In a welding robot's wrist this piece joins a small servo motor, above, to the last reducer, below, and fixes both in the housing, 300 times a year. From the housing's flat underside, a 77 mm square pocket with 22.5 mm corners goes 8 up, then a 54 mm bore 10 more, with M4 threads at (±33, ±19) in the pocket's floor; the reducer's seat lies 3 below, with a 68 mm flange, a 46 mm spigot 5 high, twelve M3 screws on a 61 circle, and a smooth 16 mm hub that rises 15.5 above the seat; the motor's face lies 17 above, with a 30 mm pilot 2.5 high and four M3 screws on a 46 circle. It carries 30 N m of torque and bending of 56 N m about x or 98 N m about y, and the reducer's grease must not reach the motor.

Everything here is centred on one axis, so the adapter is turned from 6061 bar. Only its square plate and the holes are milled. It is anodised black, with the fits masked.

The 20 mm between reducer and motor is divided from below: 7 for the reducer's spigot, 7 for a 16 x 30 lip seal on its hub, a 2 mm web and 4 for the motor's pilot. An O-ring groove round the spigot closes the outer way for grease.

A 53.96 mm spigot centres the piece in the housing. The 76 mm square plate, 8 thick, lies in the pocket with 0.5 mm to spare. Its four M4 screws enter from below, and their heads just clear the 68 mm flange, so motor and reducer come out together. Bending across their narrow spacing puts about 56 / 0.038 / 2 = 740 N on each of two, and across the wide one 98 / 0.066 / 2, which is the same. The reducer's M3 threads run through 11 mm of metal.

The part in OpenSCAD (millimetres):

```openscad
// J6 adapter. z = 0 is the reducer's seat, 3 below the housing's underside, and the motor's face is at z = 20. J6_SEAT and J6_TAPS are the housing's, in its own frame.

$fn = 96;
eps = 0.01;

M3_PITCH = 0.5;
M4_CLEAR = 4.5;
O_RING_GROOVE = [2.7, 1.6];  // width, depth
FIT = 0.04;  // comes off a spigot

// AC servo motor 40 frame, 220 V 100 W 0.32 N m
M6_PILOT = 30;
M6_PILOT_DEPTH = 4;
M6_PCD = 46;
M6_SCREW = 3;
M6_TAP_DEPTH = 6;

// strain wave reducer, high-torque cup unit 14, 80 to 1, 10 N m
R6_OD = 68;
R6_PCD = 61;
R6_COUNT = 12;
R6_SCREW = 3;
R6_BODY = 46;
R6_PILOT_DEPTH = 7;
R6_GROOVE = 55;  // for an O-ring of that outside diameter

J6_PLATE = 76;
J6_PLATE_CORNER = 22;
J6_PLATE_T = 8;
J6_SEAT = 54;
J6_TAPS = [66, 38];
J6_ADAPTER_T = 3;
J6_ADAPTER_H = 20;
J6_SHAFT_HOLE = 20;
J6_SEAL = 30;  // its lip runs on the reducer's hub, which covers the motor's key
J6_SEAL_DEPTH = 7;

spigot = (J6_SEAT - FIT) / 2;


// A block with round corners, standing on z = 0.
module pad(size, corner, height) {
    linear_extrude(height)
        offset(r = corner)
            square(size - 2 * corner, center = true);
}

// A recess with its lead-in, down from z = 0.
module bore(d, depth, lead = 0.5) {
    rotate_extrude()
        polygon([
            [0, eps], [d / 2 + lead, eps], [d / 2 + lead, 0],
            [d / 2, -lead], [d / 2, -depth], [0, -depth]
        ]);
}

// An O-ring's groove, up from z = 0.
module face_groove(d) {
    width = O_RING_GROOVE[0];
    depth = O_RING_GROOVE[1];
    rotate_extrude()
        translate([d / 2 - width, -eps])
            square([width, depth + eps]);
}

module circle_of(pcd, count, start = 0) {
    for (k = [0 : count - 1])
        rotate(start + k * 360 / count)
            translate([pcd / 2, 0, 0])
                children();
}

module corners(size) {
    for (i = [-1, 1], j = [-1, 1])
        translate([i * size[0] / 2, j * size[1] / 2, 0])
            children();
}

// A threaded hole and the drilled hole under it, down from z = 0.
module tap(d, depth, pitch) {
    translate([0, 0, -depth])
        cylinder(d = d, h = depth + eps);
    translate([0, 0, -depth - 2 * pitch])
        cylinder(d = d - pitch, h = depth + 2 * pitch + eps);
}

module body() {
    cylinder(d = R6_OD, h = J6_ADAPTER_T + eps);
    rotate_extrude()
        polygon([
            [0, 0], [spigot, 0], [spigot, J6_ADAPTER_H - 1],
            [spigot - 1, J6_ADAPTER_H], [0, J6_ADAPTER_H]
        ]);
    translate([0, 0, J6_ADAPTER_T])
        pad(J6_PLATE, J6_PLATE_CORNER, J6_PLATE_T);
}


difference() {
    body();

    // reducer's pilot, seal and motor's pilot
    mirror([0, 0, 1])
        bore(R6_BODY, R6_PILOT_DEPTH);
    translate([0, 0, R6_PILOT_DEPTH])
        mirror([0, 0, 1])
            bore(J6_SEAL, J6_SEAL_DEPTH);
    translate([0, 0, J6_ADAPTER_H])
        bore(M6_PILOT, M6_PILOT_DEPTH);

    face_groove(R6_GROOVE);

    // shaft
    translate([0, 0, -eps])
        cylinder(d = J6_SHAFT_HOLE, h = J6_ADAPTER_H + 2 * eps);

    // motor's screws
    translate([0, 0, J6_ADAPTER_H])
        circle_of(M6_PCD, 4, 45)
            tap(M6_SCREW, M6_TAP_DEPTH, M3_PITCH);

    // reducer's screws, tapped through
    translate([0, 0, -eps])
        circle_of(R6_PCD, R6_COUNT, 180 / R6_COUNT)
            cylinder(d = R6_SCREW, h = J6_ADAPTER_T + J6_PLATE_T + 2 * eps);

    // bolts to the housing
    translate([0, 0, J6_ADAPTER_T - eps])
        corners(J6_TAPS)
            cylinder(d = M4_CLEAR, h = J6_PLATE_T + 2 * eps);
}
```
